This is the main structure of a small four-propeller camera aircraft. Everything else is fixed to it. Positions are from its centre, x to the side and y to the rear.

- Motors stand on top at x and y = ±71.5 mm. Each has a 16.4 mm base, held from below by M2 cap screws along x and y, on a 9 or 12 mm bolt circle. A 4 mm clip hangs under the base's centre.
- Circuit boards use M2 screws on the axes 18.03 mm out, or at x and y = ±10 mm.
- The canopy is held from below at four points on the axes, 24 mm out.
- A pack 30 mm wide lies underneath along y. No screw head may touch it. Its 12 mm strap passes over the frame, under circuit chips 1.2 mm above the top face.
- Each motor applies 6 N upward and 0.15 N m of tilting moment.
- Mass matters most; crashes are normal.
- Fibre laminates are excluded.
- 2,000 a year.

Low mass with stiff arms calls for depth, not solid metal. I rout the frame from 3.5 mm 7075-T6 sheet, with 8 mm arms, and cut flutes 5 mm wide and 2.7 mm deep from below. The arm's section halves, yet it is over four times as stiff as a solid strip of equal mass.

At a flute's inner end, 76.6 mm from the motor, 6 x 76.6 + 150 = 610 N mm gives 97 MPa, far below yield.

A rear brace and a bowed front brace, both 5 mm wide, tie the arms together. A spine joins the front one to the centre.

Under each motor a 17 mm pocket, 2 mm deep, takes the cap heads and leaves a 1.5 mm floor. Its slots cover both bolt circles, and a 5 mm hole clears the clip. The outer board holes and the canopy's front and rear ones are countersunk. The four inner board holes aren't, so whoever uses them must sink them first. Two 15 x 3 mm slots pass the strap, and a 1 mm groove between them gives it 2.2 mm of room under the chips. Chamfers of 0.75 mm take off the sharp outer edges and the strap slots' lower ones. The slots' upper inner edges, at x = ±11.5 mm on the groove's floor, get the same chamfer, for the taut strap bends over them: left square, they could cut it and drop the pack in flight. It runs on round the slots' ends, since a 12 mm strap can shift in a 15 mm slot.

The part in CadQuery (millimetres):

```python
"""Frame."""

import math
import cadquery as cq

MOTOR_AT = 71.5  # x and y of each rotor axis
ARM_L = MOTOR_AT * math.sqrt(2)
PLATE_T = 3.5
PLATE_CHAMFER = 0.75
ARM_W, SPINE_W, BRACE_W, MOTOR_PAD_R = 8, 8, 5, 10.5
GUSSET_FROM = 55.5  # where the rear brace starts to widen into the motor pad
BOW_OUTER = [(0, -56), (40, -65.6), (73, -84.5)]  # front brace: three points on each edge
BOW_INNER = [(0, -51), (40, -60.1), (60, -70)]
FRONT_PAD = [(82.2, -73), (65.5, -61)]  # the arc from the brace's point round the motor
EAR_AT, EAR_R = 24, 3.7  # four ears carry the canopy
SIDE_BAY_R, REAR_BAY_R, FRONT_BAY_R, NECK_R, CORNER_R = 5, 5.9, 8.7, 6, 1.6
M2_CLEAR = 2.2
EAR_HOLE_D = 2.4
COUNTERSINK_D = 4.6
MOTOR_CIRCLES, CLIP_RELIEF_D = (9, 12), 5  # motor patterns 9 and 12
STACK_PITCH, SMALL_STACK_PITCH = 25.5, 20  # board patterns 25.5 x 25.5 and 20 x 20
STACK_AT = STACK_PITCH / math.sqrt(2)
STRAP_SLOT_AT, STRAP_SLOT_L, STRAP_SLOT_W = 13, 15, 3  # the pilot's 12 mm strap comes down at the edges of a pack 30 wide
STRAP_WAY_DEPTH = 1  # a groove from slot to slot gives it 2.2 of room under the speed controller's chips
FLUTE_DEPTH, ARM_FLUTE_W, BRACE_FLUTE_W, MOTOR_POCKET_D, MOTOR_POCKET_DEPTH = 2.7, 5, 2.5, 17, 2
ARM_FLUTE, SPINE_FLUTE, REAR_FLUTE = (27, 88), (-32, -49), 58  # ends along an arm, along y, and to each side
BOW_FLUTE = [(5, -54.1), (40, -62.8), (59, -72.5)]
ROTORS = [("front left", -45, 1, 16, 38), ("rear left", 45, -1, 104, 7),
          ("rear right", 135, 1, 69, 78), ("front right", 225, -1, 47, 25)]


def nearest(shapes, x, y):
    return min(shapes, key=lambda s: math.hypot(s.Center().x - x, s.Center().y - y))


def polar(radius, angle):
    return radius * math.cos(math.radians(angle)), radius * math.sin(math.radians(angle))


def front_brace():
    """Front brace and front motor pads."""
    crotch = BOW_INNER[-1][0]
    outer, inner, pad = ([(-x, y) for x, y in points] for points in (BOW_OUTER, BOW_INNER, FRONT_PAD))
    bow = (
        cq.Workplane("XY")
        .moveTo(*BOW_OUTER[0])
        .threePointArc(BOW_OUTER[1], BOW_OUTER[2])
        .threePointArc(*FRONT_PAD)
        .lineTo(crotch, -crotch)
        .lineTo(*BOW_INNER[2])
        .threePointArc(BOW_INNER[1], BOW_INNER[0])
        .threePointArc(inner[1], inner[2])
        .lineTo(-crotch, -crotch)
        .lineTo(*pad[1])
        .threePointArc(pad[0], outer[2])
        .threePointArc(outer[1], BOW_OUTER[0])
        .close()
        .val()
    )
    bow = bow.fillet2D(NECK_R, [nearest(bow.Vertices(), *BOW_OUTER[0])])
    return cq.Workplane("XY").add(bow).toPending().extrude(PLATE_T)


def rear_brace():
    """Rear brace and rear motor pads."""
    brace = MOTOR_AT - BRACE_W / 2
    gusset = (GUSSET_FROM, brace + BRACE_W)
    to_motor = (MOTOR_AT - gusset[0], MOTOR_AT - gusset[1])
    reach = math.hypot(*to_motor)
    lean = math.degrees(math.asin(MOTOR_PAD_R / reach))
    heading = math.degrees(math.atan2(to_motor[1], to_motor[0])) + lean
    dx, dy = polar(reach * math.cos(math.radians(lean)), heading)
    tangent = (gusset[0] + dx, gusset[1] + dy)
    dx, dy = polar(MOTOR_PAD_R, 230)
    neck = (MOTOR_AT + dx, MOTOR_AT + dy)
    half = (
        cq.Workplane("XY")
        .moveTo(0, brace)
        .lineTo(0, brace + BRACE_W)
        .lineTo(*gusset)
        .lineTo(*tangent)
        .threePointArc((MOTOR_AT + MOTOR_PAD_R, MOTOR_AT), neck)
        .lineTo(MOTOR_AT - MOTOR_PAD_R / 2, brace)
        .close()
        .extrude(PLATE_T)
    )
    return half.union(half.mirror("YZ"))


def frame_plate():
    edge = ARM_W / math.sqrt(2)  # where an arm's edge crosses an axis
    brace, crotch = MOTOR_AT - BRACE_W / 2, BOW_INNER[-1][0]
    spine_l = BRACE_W / 2 - BOW_INNER[0][1]
    plate = front_brace().union(rear_brace())
    for angle in (45, -45):
        arm = cq.Workplane("XY").rect(2 * ARM_L, ARM_W).extrude(PLATE_T)
        plate = plate.union(arm.rotate((0, 0, 0), (0, 0, 1), angle))
    plate = plate.union(cq.Workplane("XY").center(0, -spine_l / 2).rect(SPINE_W, spine_l).extrude(PLATE_T))
    for angle in (0, 90):
        plate = plate.union(cq.Workplane("XY").slot2D(2 * EAR_AT + 2 * EAR_R, 2 * EAR_R, angle).extrude(PLATE_T))
    neck_x, neck_y = MOTOR_AT - ARM_W / 2, MOTOR_AT - MOTOR_PAD_R
    for x, y, radius in [(EAR_R + edge, EAR_R, SIDE_BAY_R), (EAR_R + edge, -EAR_R, SIDE_BAY_R), (EAR_R, EAR_R + edge, REAR_BAY_R),
                         (SPINE_W / 2, -SPINE_W / 2 - edge, FRONT_BAY_R), (SPINE_W / 2, BOW_INNER[0][1], CORNER_R),
                         (GUSSET_FROM, brace + BRACE_W, NECK_R), (brace - edge, brace, CORNER_R), (*BOW_INNER[-1], CORNER_R),
                         (crotch, -crotch - edge, CORNER_R), (neck_x, neck_y, NECK_R), (neck_x, -neck_y, NECK_R)]:
        corners = plate.edges("|Z").vals()
        plate = plate.newObject([nearest(corners, side * x, y) for side in (1, -1)]).fillet(radius)
    return plate.faces("|Z").edges().chamfer(PLATE_CHAMFER)


EAR_HOLES, STACK_HOLES = ([polar(r, a) for a in range(0, 360, 90)] for r in (EAR_AT, STACK_AT))
BOARD_HOLES = [*STACK_HOLES, *(polar(SMALL_STACK_PITCH / math.sqrt(2), a) for a in range(45, 360, 90))]
SUNK_HOLES = [*STACK_HOLES, *EAR_HOLES[1::2]]
MOTOR_PLACES = [polar(ARM_L, arm) for _, arm, *_ in ROTORS]


def bow_flute():
    """The flute in one side of the front brace."""
    middle = [cq.Vector(x, y, 0) for x, y in BOW_FLUTE]
    line = cq.Edge.makeThreePointArc(*middle)
    center, r = line.arcCenter(), BRACE_FLUTE_W / 2
    outer = [p + (p - center).normalized() * r for p in middle]
    inner = [p - (p - center).normalized() * r for p in middle]
    start, end = middle[0] - line.tangentAt(0) * r, middle[2] + line.tangentAt(1) * r
    outer, inner = ([(p.x, p.y) for p in points] for points in (outer, inner))
    return (
        cq.Workplane("XY")
        .moveTo(*outer[0])
        .threePointArc(outer[1], outer[2])
        .threePointArc((end.x, end.y), inner[2])
        .threePointArc(inner[1], inner[0])
        .threePointArc((start.x, start.y), outer[0])
        .close()
        .extrude(FLUTE_DEPTH)
    )


def strap_way(depth):
    """The groove, down from the top face."""
    return (
        cq.Workplane("XY", origin=(0, 0, PLATE_T))
        .rect(2 * STRAP_SLOT_AT + STRAP_SLOT_W, STRAP_SLOT_L)
        .extrude(-depth)
        .edges("|Z")
        .fillet(STRAP_SLOT_W / 2)
    )


def strap_bevel():
    """What chamfers a slot's edge on the groove's floor, where the taut strap bends over it."""
    reach = 2 * PLATE_CHAMFER  # half of the slope lies in the open slot
    return (
        cq.Workplane("XY", origin=(STRAP_SLOT_AT, 0, PLATE_T - STRAP_WAY_DEPTH - reach))
        .slot2D(STRAP_SLOT_L + 2 * PLATE_CHAMFER, STRAP_SLOT_W + 2 * PLATE_CHAMFER, 90)
        .extrude(reach + STRAP_WAY_DEPTH)
        .faces("<Z")
        .edges()
        .chamfer(reach)
        .intersect(strap_way(PLATE_T))  # the groove's walls stay whole
    )


frame = (
    frame_plate()
    .pushPoints(BOARD_HOLES)
    .circle(M2_CLEAR / 2)
    .cutThruAll()
    .pushPoints(EAR_HOLES)
    .circle(EAR_HOLE_D / 2)
    .cutThruAll()
    .pushPoints(MOTOR_PLACES)
    .circle(CLIP_RELIEF_D / 2)
    .cutThruAll()
)
for angle in range(0, 360, 90):
    dx, dy = polar(sum(MOTOR_CIRCLES) / 4, angle)
    frame = (
        frame.pushPoints([(x + dx, y + dy) for x, y in MOTOR_PLACES])
        .slot2D((MOTOR_CIRCLES[1] - MOTOR_CIRCLES[0]) / 2 + M2_CLEAR, M2_CLEAR, angle)
        .cutThruAll()
    )

frame = (
    frame.pushPoints([(STRAP_SLOT_AT, 0), (-STRAP_SLOT_AT, 0)])
    .slot2D(STRAP_SLOT_L, STRAP_SLOT_W, 90)
    .cutThruAll()
)
for x in (STRAP_SLOT_AT, -STRAP_SLOT_AT):
    around = cq.selectors.BoxSelector(
        (x - STRAP_SLOT_W / 2 - 0.1, -STRAP_SLOT_L / 2 - 0.1, -0.1),
        (x + STRAP_SLOT_W / 2 + 0.1, STRAP_SLOT_L / 2 + 0.1, 0.1),
    )
    frame = frame.edges(around).chamfer(PLATE_CHAMFER)
bevel = strap_bevel()
frame = frame.cut(bevel).cut(bevel.mirror("YZ")).cut(strap_way(STRAP_WAY_DEPTH))

for _, arm, *_ in ROTORS:
    frame = (
        frame.pushPoints([polar(sum(ARM_FLUTE) / 2, arm)])
        .slot2D(ARM_FLUTE[1] - ARM_FLUTE[0] + ARM_FLUTE_W, ARM_FLUTE_W, arm)
        .cutBlind(FLUTE_DEPTH)
    )
flute = bow_flute()
frame = (
    frame.pushPoints([(0, sum(SPINE_FLUTE) / 2)])
    .slot2D(SPINE_FLUTE[0] - SPINE_FLUTE[1] + ARM_FLUTE_W, ARM_FLUTE_W, 90)
    .cutBlind(FLUTE_DEPTH)
    .pushPoints([(0, MOTOR_AT)])
    .slot2D(2 * REAR_FLUTE + BRACE_FLUTE_W, BRACE_FLUTE_W)
    .cutBlind(FLUTE_DEPTH)
    .cut(flute)
    .cut(flute.mirror("YZ"))
    .pushPoints(MOTOR_PLACES)
    .circle(MOTOR_POCKET_D / 2)
    .cutBlind(MOTOR_POCKET_DEPTH)
)

countersink = cq.Solid.makeCone(COUNTERSINK_D / 2, 0, COUNTERSINK_D / 2)
frame = frame.cut(cq.Workplane("XY").pushPoints(SUNK_HOLES).eachpoint(lambda place: countersink.moved(place)))

result = frame
```
